Two of these bevel gears sit in each differential, one per axle shaft, and each delivers 750 N m. Distances are from the apex where all gear axes meet.

- Meshes with two opposite spider gears, axes at 90 degrees: 11 teeth, pitch cone half angle 34.5 degrees, pressure angle 25 degrees, tip cone 40 degrees, teeth 54% of the pitch. Contact is centred 39.5 mm from the apex.
- Drives a shaft with 29 splines, 24/48 pitch, 45 degrees, 31.75 mm major diameter, ending 18 mm from the apex.
- Turns in a 43 mm pocket, 33 to 51 mm out.
- Thrusts on a flat washer, 67 mm outside and 45 mm inside, whose near face is 32 mm out; 0.05 mm end play.
- Enters through a window 84 mm wide and 66 mm high.
- A 27 mm block must pass through its bore.
- Splash oil.
- 100,000 a year.

The spider's cone fixes the tooth count: 11 / tan 34.5° = 16. Each mesh carries 750 / (2 x 0.0326) = 11.5 kN, so I choose 16MnCr5, carburised. The teeth are forged to finished form, which the quantity justifies, and the hub, back and bore are turned true to them.

The outside is 79 mm, which leaves 2.5 mm each side in the window. The hub is ground to 42.92 mm for 0.08 mm of running play, and a relief at its shoulder lets the wheel run out.

The bore goes straight through so that the splines can be broached. Their 30.1 mm minor diameter also passes the block. About 30 mm of spline engages: 48.5 kN over 29 x 0.825 x 30 mm is 68 MPa. Between spline and hub 5.4 mm of wall remains, and 4.8 mm at the relief. A countersink at the hub's end leads the shaft in.

The part in FreeCAD (millimetres):

```python
"""Side gear."""

import FreeCAD as App
import Part
from FreeCAD import Vector
from math import acos, asin, atan, cos, degrees, radians, sin, sqrt, tan

CHAMFER = 1
THRUST_Z = 33
SPHERE_R = 48.5
POCKET_D = 43
AXLE_BORE = 33.5
SIDE_TEETH, SPIDER_TEETH, PRESSURE_ANGLE, BACKLASH, ROOT_CLEARANCE = 16, 11, 25, 0.06, 1.2
SIDE_TIP, SPIDER_TIP, SPIDER_SHARE, GEAR_DRAFT = 59.5, 40, 0.54, 5
FACE_MIDDLE, FACE_WIDTH, CROWN, TIP_RELIEF = 39.5, 14, 0.01, 0.02  # the flanks bear in their middle; 0.15 of backlash with the gears seated
SIDE_WASHER_T = 1
SPIDER_WASHER_T = 0.8
END_PLAY = 0.05
RUNNING_PLAY = 0.08
SIDE_D, SIDE_TOE, SIDE_HEEL, SIDE_BACK_D = 79, 17.3, 24.3, 71
SIDE_BACK = THRUST_Z - SIDE_WASHER_T - END_PLAY
SIDE_HUB_D, SIDE_HUB_END, RELIEF_W, RELIEF_DEPTH = POCKET_D - RUNNING_PLAY, 50, 3.5, 0.6
COLLAR_D, COLLAR_Z, COLLAR_FILLET, NOTCH_D, NOTCH_DEPTH = 37, 13.5, 1, 3, 1.3
SPLINES, SPLINE_MAJOR, SPLINE_MINOR, SPLINE_ROOT, SPLINE_MOUTH = 29, 32.2, 30.1, 0.5, 2.5  # ANSI B92.1, 24/48 pitch, 45 degrees; straight flanks
SPIDER_BACK = SPHERE_R - SPIDER_WASHER_T - END_PLAY


def polar(r, angle, z=0):
    return Vector(r * cos(radians(angle)), r * sin(radians(angle)), z)


def curve_through(points):
    curve = Part.BSplineCurve()
    curve.interpolate(points)
    return curve.toShape()


def round_corner(solid, corner, radius):
    """The turned solid with its circular edge through the profile's corner rounded."""
    point = Vector(corner[0], 0, corner[1])
    edges = [e for e in solid.Edges if e.isClosed() and e.Vertexes[0].Point.isEqual(point, 1e-5)]
    return solid.makeFillet(radius, edges)


def tooth_gaps(teeth, mate_teeth, tip, mate_tip, share, toe, heel):
    """All gaps of a straight bevel gear with crowned spherical involute flanks; share is the tooth's part of the pitch."""
    pitch = atan(teeth / mate_teeth)
    base = asin(sin(pitch) * cos(radians(PRESSURE_ANGLE)))

    def involute(cone):
        return degrees(acos(cos(cone) / cos(base)) / sin(base) - acos(tan(base) / tan(cone)))

    def flank(z, cone):
        r, along, up = z * tan(cone), 2 * (z / cos(cone) - FACE_MIDDLE) / FACE_WIDTH, max(cone - pitch, 0) / (radians(tip) - pitch)
        return polar(r, half_gap + involute(cone) - involute(pitch) + degrees((CROWN * along**2 + TIP_RELIEF * up**3) / r), z)

    half_gap = 180 / teeth * (1 - share) + degrees(BACKLASH / 4 / (SPIDER_BACK * sin(pitch)))
    root, high = radians(90 - mate_tip - ROOT_CLEARANCE), radians(tip + ROOT_CLEARANCE)
    low = max(radians(90 - mate_tip), base + radians(ROOT_CLEARANCE / 4))  # the flank keeps its draft down to the root's round
    cones = [low + (high - low) * k / 7 for k in range(8)]
    sections = []
    for z in (toe, (toe + heel) / 2, heel):
        left = [flank(z, cone) for cone in cones]
        right = [Vector(p.x, -p.y, p.z) for p in left]
        section = Part.Wire([
            curve_through(left),
            Part.LineSegment(left[-1], right[-1]).toShape(),
            curve_through(right[::-1]),
            Part.Arc(right[0], Vector(z * tan(root), 0, z), left[0]).toShape(),
        ])
        sections.append(section)
    gap = Part.makeLoft(sections, True)
    return [gap.rotated(Vector(0, 0, 0), Vector(0, 0, 1), 360 / teeth * k) for k in range(teeth)]


def spline_outline():
    steps = [(SPLINE_MINOR, -SPLINE_MOUTH), (SPLINE_MAJOR, -SPLINE_ROOT), (SPLINE_MAJOR, SPLINE_ROOT), (SPLINE_MINOR, SPLINE_MOUTH)]
    return [polar(d / 2, 360 / SPLINES * k + degrees(w / d)) for k in range(SPLINES) for d, w in steps]


def side_blank():
    """The side gear without its gaps and bore."""
    slope, lean = tan(radians(SIDE_TIP)), tan(radians(GEAR_DRAFT))
    tip = SIDE_D / 2 - lean * (SIDE_HEEL - SIDE_D / 2 / slope)
    hub, neck = SIDE_HUB_D / 2, SIDE_HUB_D / 2 - RELIEF_DEPTH
    points = [
        (0, COLLAR_Z), (COLLAR_D / 2 - (SIDE_TOE - COLLAR_Z) * lean, COLLAR_Z), (COLLAR_D / 2, SIDE_TOE), (SIDE_TOE * slope, SIDE_TOE),
        (tip, tip / slope), (SIDE_D / 2, SIDE_HEEL), (SIDE_BACK_D / 2, SIDE_BACK),
        # Grinding relief and chamfer
        (neck, SIDE_BACK), (neck, SIDE_BACK + 2 * RELIEF_DEPTH), (hub, SIDE_BACK + RELIEF_W),
        (hub, SIDE_HUB_END - CHAMFER), (hub - CHAMFER, SIDE_HUB_END), (0, SIDE_HUB_END),
    ]
    profile = Part.makePolygon([Vector(x, 0, z) for x, z in [*points, points[0]]])
    blank = Part.Face(profile).revolve(Vector(0, 0, 0), Vector(0, 0, 1), 360)
    blank = round_corner(blank, (COLLAR_D / 2, SIDE_TOE), COLLAR_FILLET)
    return round_corner(blank, (neck, SIDE_BACK), RELIEF_DEPTH)


def side_gaps():
    """The tooth gaps, and a notch in the collar in line with each."""
    notch = Part.makeCylinder(NOTCH_D / 2, 2 * NOTCH_D, Vector(0, 0, -NOTCH_D))
    notch = notch.rotated(Vector(0, 0, 0), Vector(0, 1, 0), 45)
    notch = notch.translated(Vector(COLLAR_D / 2, 0, COLLAR_Z + NOTCH_DEPTH - NOTCH_D / sqrt(2)))
    notches = [notch.rotated(Vector(0, 0, 0), Vector(0, 0, 1), 360 / SIDE_TEETH * k) for k in range(SIDE_TEETH)]
    return tooth_gaps(SIDE_TEETH, SPIDER_TEETH, SIDE_TIP, SPIDER_TIP, 1 - SPIDER_SHARE, SIDE_TOE - 0.2, THRUST_Z) + notches


# The splines' lead-in
lead_in = Part.makeCone(0, AXLE_BORE / 2, AXLE_BORE / 2, Vector(0, 0, SIDE_HUB_END - AXLE_BORE / 2))
gear = side_blank().cut(lead_in)
gear = gear.cut(side_gaps())

# Splines for the axle shaft
outline = spline_outline()
splines = Part.Face(Part.makePolygon([*outline, outline[0]])).extrude(Vector(0, 0, SIDE_HUB_END))

result = gear.cut(splines)
Part.show(result)
```
